A punch press's tool hood hangs in front of the frame on two hinges. This part carries the hinges and closes the top between frame and hood.

Datum: left hinge x = 0, frame face y = 0 with the hood toward negative y, top face z = 0.

- The hinges are weld-on steel, 80 long, at x = 0 and 870. Their pins lie at y = -185, z = 7.
- The frame has M8 threads at z = -45, x = -330, 0, 435 and 970.
- The hood's end walls have their inner faces at x = -451 and 1180 and swing past this part. Its top sheet starts at y = -186.
- Loads: the hood's 380 N and, at x = -420, about 950 N from a gas spring, both downward with the hood shut. The spring acts outside the hinges, so count 1.6 kN on the left one.
- The hood must not sag visibly.
- 100 a year.

An angle bent from 8 mm plate is bracket and roof in one. Its 90 mm leg lies on the frame, and its top reaches 184 out, to 2 short of the hood's sheet. At 1627 long it keeps 2 from each end wall.

The left hinge's 1.6 kN acts about 177 from the leg. Spread over 400 of length, the plate sees 1600 x 177 / (400 x 8² / 6) = 66 MPa and sinks 0.83 mm. The leg is free above its screws, 45 below the top, and bends too: that adds 1600 x 177² x 45 / (210 000 x 400 x 8³ / 12) = 0.63 mm. The hinge so sinks about 1.5 mm, which over the 870 between the hinges is a tilt of 0.1 degrees, too little to catch the eye. Plate of 4 would sink eight times as far, and the hood would hang askew.

The load tries to tip the rail off the frame about the leg's lower edge. The four M8 screws sit 45 above that edge and hold it. Their 9 mm holes leave 0.5 either way. Over the 1300 between the outer screws the rail can be tilted by 1 mm, which takes out 0.7 mm of the sag between the hinges.

S235 takes the hinge welds. One laser-cut blank with one bend, 12 inside radius, is coated after welding.

CAD program (FreeCAD, mm):

```python
"""Hood rail.

The origin is the floor under the punch. The brief's datum lies at (-820, -265, 1530); the axes point the same way.
"""

import math
import FreeCAD as App
import Part
from FreeCAD import Vector

CLEAR = {4: 4.5, 5: 5.5, 6: 6.6, 8: 9, 10: 11, 12: 13.5, 16: 17.5}
SHEET = 2
FRAME_Y = 265
HOOD_X = (-1275, 362)
HOOD_Z = (950, 1530)
HOOD_HINGE_X = (-820, 50)
HOOD_HINGE_Y = -450
HOOD_RAIL_T = 8
HOOD_RAIL_H = 90
HOOD_END_T = 4
HOOD_RAIL_SCREW_D = 8
HOOD_RAIL_SCREW_LENGTH = 20
HOOD_RAIL_SCREWS = [Vector(x, -FRAME_Y - HOOD_RAIL_T, HOOD_Z[1] - 45) for x in (-1150, HOOD_HINGE_X[0], -385, 150)]


def fold(start, end, radius):
    """The rail's bent sheet, extruded along X. The radius is the inside one."""
    outer = radius + HOOD_RAIL_T
    back, top = -FRAME_Y, HOOD_Z[1]
    bottom, front = top - HOOD_RAIL_H, HOOD_HINGE_Y + 1
    cy, cz = back - outer, top - outer
    c = math.cos(math.pi / 4)

    a = Vector(start, back, bottom)
    b = Vector(start, back, cz)
    b_mid = Vector(start, cy + outer * c, cz + outer * c)
    d = Vector(start, cy, top)
    e = Vector(start, front, top)
    f = Vector(start, front, top - HOOD_RAIL_T)
    g = Vector(start, cy, top - HOOD_RAIL_T)
    g_mid = Vector(start, cy + radius * c, cz + radius * c)
    h = Vector(start, back - HOOD_RAIL_T, cz)
    i = Vector(start, back - HOOD_RAIL_T, bottom)

    profile = Part.Wire([
        Part.LineSegment(a, b).toShape(),
        Part.Arc(b, b_mid, d).toShape(),
        Part.LineSegment(d, e).toShape(),
        Part.LineSegment(e, f).toShape(),
        Part.LineSegment(f, g).toShape(),
        Part.Arc(g, g_mid, h).toShape(),
        Part.LineSegment(h, i).toShape(),
        Part.LineSegment(i, a).toShape(),
    ])
    return Part.Face(profile).extrude(Vector(end - start, 0, 0))


rail = fold(HOOD_X[0] + HOOD_END_T + 2, HOOD_X[1] - SHEET - 2, 1.5 * HOOD_RAIL_T)

# Clearance holes, from under the screw heads through the rail
holes = [Part.makeCylinder(CLEAR[HOOD_RAIL_SCREW_D] / 2, HOOD_RAIL_SCREW_LENGTH, p, Vector(0, 1, 0)) for p in HOOD_RAIL_SCREWS]

result = rail.cut(holes)
Part.show(result)
```
